One part, 1,000 a year, ties together a plate washer's two drives: a belt that moves the plate and a screw that lifts the washing head. With x to the right and y to the rear of the lift screw and z from the tops of two rod supports, it meets the supports' M4 threads (x -143 and 51, y 1 and 15), a NEMA 17 motor with shaft down (x -176, y 44), a belt idler that shifts 3 mm either way (x 69, y 44), two 8 mm lift rods (x ±26, y 0), a NEMA 17 motor above the screw, and a home sensor facing forward (x -37, y 31, z 50). The lift's block, 72 x 24 x 36 mm, travels 27 mm between hard stops, a key must reach screws below at x -87 and -59, y 8, and someone may lean on the head, 154 mm ahead of the screw, with 50 N.

Both drives stay aligned if one sheet holds them. A 3 mm steel plate bridges the supports, and a 94 mm wide tongue folds up from its rear edge and forward again into a C-shaped seat for the lift. It is laser-cut, folded and powder coated.

The seat is 63 mm high inside, 36 for the block and 27 for its travel, so its faces are the stops. Leaning on the head bends the upright: 50 x 186 / (94 x 3² / 6) = 66 MPa, well below yield.

The rod holes in the top are reamed to 8.02 mm after folding and coating, since a fold would shift them and the coat would narrow them. The lift motor's holes leave 0.4 mm of play all round, so it can centre on its nut before tightening.

7 mm holes in the lower plate let a key reach the lift motor's screws and the two screws below. The idler's slot runs along the belt and sets its tension.

The part in FreeCAD (millimetres):

```python
"""Drive frame. Bridges the rod supports, bears the carrier's motor and idler, and rises into the lift's U-shaped seat.

The origin is the machine's: the lift screw stands at x 336, y 213, and the tops of the rod supports lie at z 69.
"""

import math

import FreeCAD as App
import Part
from FreeCAD import Vector

THIN = 1.5
THICK = 3
PITCH = 9
A1 = (14.38, 11.24)
TROUGH_X = -21
HEAD_X = 293
SUCTION_AT = (1.4, -17)
NEST_X = HEAD_X - TROUGH_X
TRAVEL = (-136, 2)
SLIDE_X, SLIDE_Y, SLIDE = NEST_X + 43, 221, (44, 60, 20)
SLIDE_BACK = SLIDE[1] / 2
ROD_D = 8
ROD_FIT = 0.02
SLIDE_SCREWS = [(-14, 0), (14, 0)]
FRAME_Z = 69
SUPPORT_T = 12
SUPPORT_SCREWS = [(0, -7), (0, 7)]
SUPPORT_X = [SLIDE_X + TRAVEL[0] - (SLIDE[0] + SUPPORT_T) / 2, SLIDE_X + TRAVEL[1] + (SLIDE[0] + SUPPORT_T) / 2]
ROW_A = TROUGH_X + SUCTION_AT[0] - A1[1]  # carrier travel that centres the first row under the suction needles
PULLEY_D = 12.2
BELT_T = 1.4
BELT_GROOVE = (6.4, 1.1)
PULLEY_X, IDLER_X = 160, 405
PULLEY_Y = SLIDE_Y + SLIDE_BACK - BELT_GROOVE[1] + BELT_T + PULLEY_D / 2
MOTOR_BOSS = 22
MOTOR_HOLES = [(x, y) for x in (-15.5, 15.5) for y in (-15.5, 15.5)]
SENSOR_HOLES = (-9.5, 9.5)
LIFT_X = 336
LIFT_Y = 213
LIFT = (-25, 2)
MOTOR_FLOAT = 0.4
BLOCK = (72, 24, 36)
LIFT_SPAN = 52
BLOCK_Z = FRAME_Z + THICK - LIFT[0]
FRAME_TOP, WEB_Y, WEB_X = BLOCK_Z + BLOCK[2] + LIFT[1], 244, (282, 376)
FLAG_Z = 18
CLEAR = {3: 3.4, 4: 4.5}


def shifted(points, x, y):
    return [(x + u, y + v) for u, v in points]


def pair(span):
    return -span / 2, span / 2


def rounded(*corners):
    """A face in XY from square corners (x, y) or (x, y, radius)."""
    points = [Vector(c[0], c[1], 0) for c in corners]
    edges, bends = [], []
    for i, c in enumerate(corners):
        p = points[i]
        r = c[2] if len(c) == 3 else 0
        a = (points[i - 1] - p).normalize() * r
        b = (points[(i + 1) % len(points)] - p).normalize() * r
        bends.append((p + a, p + (a + b) * (1 - math.sqrt(0.5)), p + b, r))
    for i, (start, middle, end, r) in enumerate(bends):
        edges.append(Part.LineSegment(bends[i - 1][2], start).toShape())
        if r:
            edges.append(Part.Arc(start, middle, end).toShape())
    return Part.Face(Part.Wire(edges))


def holes(z, points, d):
    """Cutters for upright holes through the sheet whose middle is at z."""
    return [Part.makeCylinder(d / 2, 4 * THICK, Vector(x, y, z - 2 * THICK)) for x, y in points]


LIFT_SENSOR = (LIFT_X - BLOCK[0] / 2 - THIN / 2, BLOCK_Z + FLAG_Z + 4)
FRAME_SCREWS = [p for x in SUPPORT_X for p in shifted(SUPPORT_SCREWS, x, SLIDE_Y)]
LIFT_RODS = [(LIFT_X + x, LIFT_Y) for x in pair(LIFT_SPAN)]
LIFT_SENSOR_SCREWS = shifted([(x, 0) for x in SENSOR_HOLES], *LIFT_SENSOR)

front, z0, z1, web = SLIDE_Y - SLIDE[1] / 2, FRAME_Z + THICK / 2, FRAME_TOP + THICK / 2, WEB_Y + THICK / 2
x0, x1, waist = PULLEY_X - 22, IDLER_X + 13, WEB_Y - 8

outline = rounded((x0, front, 4), (x1, front, 4), (x1, PULLEY_Y + 11, 4), (WEB_X[1] + 8, PULLEY_Y + 11, 4), (WEB_X[1] + 8, waist, 2),
                  (PULLEY_X + 22, waist, 4), (PULLEY_X + 22, PULLEY_Y + 22, 4), (x0, PULLEY_Y + 22, 4))
outline.translate(Vector(0, 0, FRAME_Z))
plate = outline.extrude(Vector(0, 0, THICK))

# The bent seat: its section is drawn as (y, z), then turned so that x -> y, y -> z and z -> x
section = rounded((waist, FRAME_Z), (WEB_Y + THICK, FRAME_Z, 2 * THICK), (WEB_Y + THICK, FRAME_TOP + THICK, 2 * THICK),
                  (front, FRAME_TOP + THICK), (front, FRAME_TOP), (WEB_Y, FRAME_TOP, THICK),
                  (WEB_Y, FRAME_Z + THICK, THICK), (waist, FRAME_Z + THICK))
section.Placement = App.Placement(Vector(WEB_X[0], 0, 0), App.Rotation(Vector(1, 1, 1), 120))
seat = section.extrude(Vector(WEB_X[1] - WEB_X[0], 0, 0))
part = plate.fuse(seat).removeSplitter()

cutters = []
for z, motor, play in ((z0, (PULLEY_X, PULLEY_Y), 0.2), (z1, (LIFT_X, LIFT_Y), MOTOR_FLOAT)):
    cutters += holes(z, [motor], MOTOR_BOSS + 2 * play)
    cutters += holes(z, shifted(MOTOR_HOLES, *motor), 3 + 2 * play)
cutters += holes(z1, LIFT_RODS, ROD_D + ROD_FIT)
cutters += holes(z0, FRAME_SCREWS + LIFT_RODS, CLEAR[4])
# With the last row under the head, a key reaches the slide's screws and the carrier is set square to the needles
cutters += holes(z0, shifted(SLIDE_SCREWS, SLIDE_X + ROW_A - 7 * PITCH, SLIDE_Y), 7)
cutters += holes(z0, shifted(MOTOR_HOLES, LIFT_X, LIFT_Y), 7)  # let a key reach the lift motor's screws
cutters += [Part.makeCylinder(3 / 2, 4 * THICK, Vector(x, web - 2 * THICK, z), Vector(0, 1, 0)) for x, z in LIFT_SENSOR_SCREWS]

# tensions the belt
r = CLEAR[4] / 2
left, right = IDLER_X - 3, IDLER_X + 3
a, b = Vector(left, PULLEY_Y - r, FRAME_Z), Vector(right, PULLEY_Y - r, FRAME_Z)
c, d = Vector(right, PULLEY_Y + r, FRAME_Z), Vector(left, PULLEY_Y + r, FRAME_Z)
slot = Part.Wire([
    Part.LineSegment(a, b).toShape(),
    Part.Arc(b, Vector(right + r, PULLEY_Y, FRAME_Z), c).toShape(),
    Part.LineSegment(c, d).toShape(),
    Part.Arc(d, Vector(left - r, PULLEY_Y, FRAME_Z), a).toShape(),
])
cutters.append(Part.Face(slot).extrude(Vector(0, 0, THICK)))

result = part.cut(cutters).removeSplitter()
Part.show(result)
```
